A wire shelf for a refrigerated cabinet has the outline of a GN 1/1 pan, 530 x 325 mm, and slides on the same ledges. It needs a rim that holds its cross wires and runs in the guides.

The guides are channels with 12 mm of clear height, 330 mm apart between their webs and 307 mm between their ledges. The cross wires are 4 mm thick and lie on top of the rim. With the shelf pushed home, the ledges begin 74 mm behind its front edge. It carries 200 N, spread evenly, and cooks also draw it out by hand. The air is cold and damp, and the shelf is washed often. Yearly need: 4,500 rims.

Round steel rod bends easily, takes welded wires and slides well. With 4 mm wires on top, 7 mm rod makes the shelf 11 mm high, which leaves 1 mm of play in the channel.

The rod is S235, bent to a closed rectangle of 530 x 325 mm, with 12 mm radii on its centre line. The ends meet in the middle of a short side and are butt-welded, away from the corners and the ledges. After the wires are welded on, the shelf is powder-coated against the damp.

Pushed home, each side rod overhangs by 74 mm and sees 100 N / 530 mm x 74² / 2 = 520 N mm, only 15 MPa. Drawn half out of the guides, the same load gives 197 MPa, below the steel's 235. Rod of 6 mm would see 312 MPa there, and a loaded shelf would have to be emptied first. Rod of 8 mm would leave no play in the channel. Past halfway the cook still has to hold up the front. The channel's top flange keeps the shelf from tipping, but with the full load hanging 290 mm out, even 7 mm rod reaches 235 MPa, and further out it stays bent. With its front held up, it sees no more than 197 MPa all the way out.

The part in OpenSCAD (millimetres):

```openscad
// Narrow frame.

$fn = 96;

GN_W = 325;
SHELF_D = 530;
SHELF_ROD = 7;
SHELF_R = 12;

x = (GN_W - SHELF_ROD) / 2;
y = (SHELF_D - SHELF_ROD) / 2;

corners = [[1, 1], [1, -1], [-1, -1], [-1, 1]];
steps = $fn / 4;  // per corner

// Clockwise stations: [x, y, direction of the outward normal]
path = [
    [0.1, y, 90],  // its ends are butt-welded
    for (q = [0:3], i = [0:steps])
        let (a = 90 - 90 * (q + i / steps))
        [
            corners[q][0] * (x - SHELF_R) + SHELF_R * cos(a),
            corners[q][1] * (y - SHELF_R) + SHELF_R * sin(a),
            a
        ],
    [-0.1, y, 90]
];

// Round rod of diameter d along the stations of a flat path
module rod(path, d) {
    n = $fn;
    last = len(path) - 1;

    points = [
        for (p = path, j = [0:n - 1])
            let (t = 360 * j / n, r = d / 2 * cos(t))
            [p[0] + r * cos(p[2]), p[1] + r * sin(p[2]), d / 2 * sin(t)]
    ];

    sides = [
        for (i = [0:last - 1], j = [0:n - 1])
            let (k = (j + 1) % n)
            [i * n + k, i * n + j, (i + 1) * n + j, (i + 1) * n + k]
    ];

    start_cap = [for (j = [0:n - 1]) j];
    end_cap = [for (j = [n - 1:-1:0]) last * n + j];

    polyhedron(points, concat([start_cap], sides, [end_cap]), convexity = 4);
}

rod(path, SHELF_ROD);
```
